Two of these blades sweep dirt from the floor on a robot vacuum's roller, so 120,000 are needed a year. From the roller's axis and the middle of its 145 mm length: each blade stands in a groove 2.3 mm wide, with its floor at 9.4 mm radius and its lips at 12.8 mm. The groove is a shallow V whose ends lead the middle by 13 mm, to bring dirt to a central throat. The floor lies 19 mm from the axis, and the tunnel round the roller has a radius of 20.6 mm. Guard bars 3 mm wide cross at −39 and +36.5 mm, no nearer to the axis than 13.5 mm, and end caps cover the last 3 mm at each end down to 12.9 mm. The roller turns at 1,300 rpm and can pull 7 N at the tips in a jam; it meets grit, grease and water.

Kitchen grease and constant rubbing on grit point to nitrile rubber, compression-moulded in the V shape of the groove, so that the blade isn't forced into it and doesn't pull out at the bend.

The tip runs at 20 mm radius. It wipes with 1 mm of overlap on the floor and stays 0.6 mm clear of the tunnel. At 2.2 mm the blade slips into its groove and is glued there. The groove holds 3.4 mm of its height, and 7.2 mm stand free to bend over grit.

At each guard bar the blade is cut down to 12.8 mm over a width of 5 mm, 1 mm wider than the bar on both sides. The last 3.3 mm at each end are cut to the same height, so the caps fit over them. The foot runs through below all these gaps, so each blade remains one piece.

The part in build123d (millimetres):

```python
"""Roller blade."""

import math
from functools import cache
from build123d import *

DRAFT = 0.6  # degrees, on moulded walls that give no other
ROLLER_R = 20
ROLLER_X = (-76, 69)
ROW_T = 2.2
ROW_TWIST = 6.5
ROW_SEAT_R = 9.4
LAND_R = 12.8
GUARD_BARS = (-42.5, 33)


def discs(d, *places):
    with BuildSketch() as s:
        with Locations(*(places or [(0, 0)])):
            Circle(d / 2)
    return s.sketch


def outline(*points):
    """A polygon; a third number rounds that corner."""
    with BuildSketch() as s:
        Polygon(*[p[:2] for p in points], align=None)
        for x, y, r in (p for p in points if len(p) > 2 and p[2] > 0):
            fillet(s.vertices().sort_by_distance((x, y, 0))[0], r)
    return s.sketch


def prism(sketch, start, end, draft=DRAFT, along="z"):
    """The sketch, true to size at start, run to end; its sides lean in by the draft. Along x it is drawn in (y, z), along y in (x, z)."""
    plane, sign = {"z": (Plane.XY, 1), "x": (Plane.YZ, 1), "y": (Plane.XZ, -1)}[along]
    plane, solids = plane.offset(sign * start), []
    way = plane.z_dir * math.copysign(1, sign * (end - start))
    for face in sketch.faces():
        solid = Solid.extrude(plane.from_local_coords(face), way * abs(end - start))
        sides = [f for f in solid.faces() if abs(f.normal_at().dot(way)) < 0.5]
        solids.append(solid.draft(sides, Plane(plane.origin, z_dir=way), draft) if draft else solid)
    return Part(solids)


ROLLER_HALF = (ROLLER_X[1] - ROLLER_X[0]) / 2
ROLLER_MID = sum(ROLLER_X) / 2
CAP_RIM = 3


def roller_disc(r):
    return prism(discs(2 * r), -ROLLER_HALF, ROLLER_HALF, 0)


def row_plan(thick):
    """A row as seen from its tips, in (x, z)."""
    half, t = ROLLER_HALF + 1, thick / 2
    return outline((-ROW_TWIST - t, -half), (ROW_TWIST - t, 0), (-ROW_TWIST - t, half), (-ROW_TWIST + t, half), (ROW_TWIST + t, 0), (-ROW_TWIST + t, -half))


def chevron():
    """One row of the roller, standing along +y, cut down to its foot at the guard's bars and under the rims of the caps."""
    bars = [(x - ROLLER_MID, 2.5) for x in GUARD_BARS] + [(side * ROLLER_HALF, CAP_RIM + 0.3) for side in (-1, 1)]
    gaps = [prism(discs(50) - discs(2 * LAND_R), z - half, z + half, 0) for z, half in bars]
    return (prism(row_plan(ROW_T), 4, ROLLER_R + 1, 0, "y") & roller_disc(ROLLER_R)) - roller_disc(ROW_SEAT_R) - gaps


@cache
def make_roller_blade():
    with BuildPart() as p:
        add(chevron())
    return p.part


result = make_roller_blade()
```
